An idler sprocket with a built-in ball bearing (bore 12 mm, 10 mm wide, inner ring 18.4 mm across) has to run beside a 20 mm square aluminium bar, and needs something to sit on (100 a year). One M8 screw, tightened to 18 Nm into the bar, passes through a 4 mm end washer and this part and must clamp the bearing's inner ring, whose mid-plane lies 10 mm from the bar's face. The sprocket's body is as wide as its bearing and must not touch the bar; the chain loads it with up to 1.3 kN across the axis, in either running direction, inside a closed hull.

A sleeve with a collar does both jobs: it centres the bearing and sets its distance. The collar is 5 mm high, which with half the bearing's width gives the 10 mm. Without it the sprocket's body would rub on the bar.

The collar is 18 mm across, just under the inner ring's 18.4, so it touches nothing that turns. The journal is 11.99 mm, a close sliding fit, and 9.5 mm long. That is 0.5 short of the bearing, so the washer presses on the ring and not on the sleeve. The bore is 8.2 mm for the screw.

The load tilts the foot with 1,300 x 10 = 13 Nm. At 18 Nm the screw pulls about 11 kN, which keeps an 18 mm foot with this bore closed up to 11,000 x 2.7 = 30 Nm.

It is turned from 303 stainless, which cuts freely and needs no plating on the fitted journal.

The part in OpenSCAD (millimetres):

```openscad
// Idler post. A collared sleeve: the screw through it clamps the idler's inner ring on the collar, and the collar on the bar.

$fn = 96;

lead_in = 0.5;
seat_fit = 0.01;
end_gap = 0.5;

// 6201-2RS, static rating 3.1 kN
idler_bearing_bore = 12;
idler_bearing_width = 10;

post_bore = 8.2;
post_journal = idler_bearing_bore - seat_fit;  // journal g6
post_journal_length = idler_bearing_width - end_gap;
post_collar = 18;
post_collar_height = 5;

post_height = post_collar_height + post_journal_length;

// (radius, z) from the journal's end down to the collar's foot, which is z = 0.
post_outline = [
    [post_journal / 2 - lead_in, post_height],
    [post_journal / 2, post_height - lead_in],
    [post_journal / 2, post_collar_height],
    [post_collar / 2, post_collar_height],
    [post_collar / 2, 0]
];

module post() {
    rotate_extrude()
        polygon(concat(
            [[post_bore / 2, post_height]],
            post_outline,
            [[post_bore / 2, 0]]
        ));
}

post();
```
